Please design the side wall of a guitar body: one continuous band, open only at the neck. Yearly need is 120.

It stands between two plates 34 mm apart and is glued to both. Its outer face follows tangent arcs from the tail at x = 0 (radius/turn, minus = hollow): 200/12°, 168/68°, 136/45°, 360/9°, -44/72° on both sides. Then bass 380/7°, 68/73°, 89/31°, 290/7°; treble 310/9°, 51/32°, 34/81°, 42/41°, -22/135°, and straight on. Both ends stop at x = 476.5, beside a centre block that carries the string pull.

At mid-height it must pass a jack with a 9.5 mm bush, 163 mm along the treble side from the tail, and a 3.5 mm strap screw at the tail itself. A patch behind the jack takes the cable's tugs. The outside is on show and gets lacquered.

The 22 mm hollow in the cutaway decides how this is made. A solid strip 3 mm thick would stretch 1.5 / 23.5 = 6.4 % at its surface there, and would probably crack. I glue up six 0.5 mm veneers in a form. Each strains only 0.25 / 22.25 = 1.1 %, and the glued band keeps its shape.

The section is plain, 3 x 34 mm, along the whole outline. The block takes the string pull, so the wall only has to hold the plates apart and carry the lacquer.

Two holes are drilled from a jig after gluing, both at mid-height: 9.7 mm for the jack's bush and 3.7 mm for the strap screw. Each has 0.2 mm of clearance.

The model, in CadQuery:

```python
"""Rim."""

import math

import cadquery as cq

LOWER_BOUT = [(200, 12), (168, 68), (136, 45), (360, 9), (44, -72)]
UPPER_BOUT = [(380, 7), (68, 73), (89, 31), (290, 7)]
CUTAWAY = [(310, 9), (51, 32), (34, 81), (42, 41), (22, -135)]
JOINT_X, DEPTH = 476.5, 44  # the neck joins at fret 15
PLATE_T = 5
RIM_T = 3
RIM_H = DEPTH - 2 * PLATE_T
JACK_RUN = 163
JACK_HOLE = 9.7
STRAP_HOLE = 3.7
STRAP_AT_TAIL = cq.Plane(origin=(0, 0, DEPTH / 2), xDir=(0, 0, 1), normal=(-1, 0, 0))


def flank(chain, side, inset):
    """Points along one side from the tail: the start, then the middle and end of each arc."""
    x, y, heading = inset, 0, math.radians(90 * side)
    points = [(x, y)]
    for radius, turn in chain:
        sweep = math.radians(-side * turn)
        r = math.copysign(radius - inset * (1 if turn > 0 else -1), sweep)
        for a in (sweep / 2, sweep):
            points.append((
                x + r * (math.sin(heading + a) - math.sin(heading)),
                y - r * (math.cos(heading + a) - math.cos(heading)),
            ))
        (x, y), heading = points[-1], heading + sweep
    return points


def outline(inset):
    """The body's edge, so far inside, from the neck round the cutaway and the tail to the neck again."""
    treble, bass = flank(LOWER_BOUT + CUTAWAY, -1, inset), flank(LOWER_BOUT + UPPER_BOUT, 1, inset)
    return [(JOINT_X, treble[-1][1]), *treble[::-1], *bass[1:]]


def jack_place():
    (r1, turn1), (r2, _) = LOWER_BOUT[:2]
    turn2 = math.degrees((JACK_RUN - r1 * math.radians(turn1)) / r2)  # the jack sits on the second arc
    x, y = flank([(r1, turn1), (r2, turn2)], -1, 0)[-1]
    heading = math.radians(turn1 + turn2 - 90)
    return cq.Plane(
        origin=(x, y, DEPTH / 2), xDir=(0, 0, 1), normal=(math.sin(heading), -math.cos(heading), 0)
    )


JACK = jack_place()
RIM_HOLES = [(JACK, JACK_HOLE, RIM_T + 2), (STRAP_AT_TAIL, STRAP_HOLE, RIM_T + 2)]

outer = outline(0)
inner = outline(RIM_T)[::-1]

# out along the outer face, across the end at the neck, and back along the inner face
profile = cq.Workplane("XY", origin=(0, 0, PLATE_T)).moveTo(*outer[0]).lineTo(*outer[1])
for middle, end in zip(outer[2::2], outer[3::2]):
    profile = profile.threePointArc(middle, end)
profile = profile.lineTo(*inner[0])
for middle, end in zip(inner[1::2], inner[2::2]):
    profile = profile.threePointArc(middle, end)
rim = profile.lineTo(*inner[-1]).close().extrude(RIM_H)

for place, d, deep in RIM_HOLES:
    rim = rim.cut(cq.Workplane(place).circle(d / 2).extrude(deep, both=True))

result = rim
```
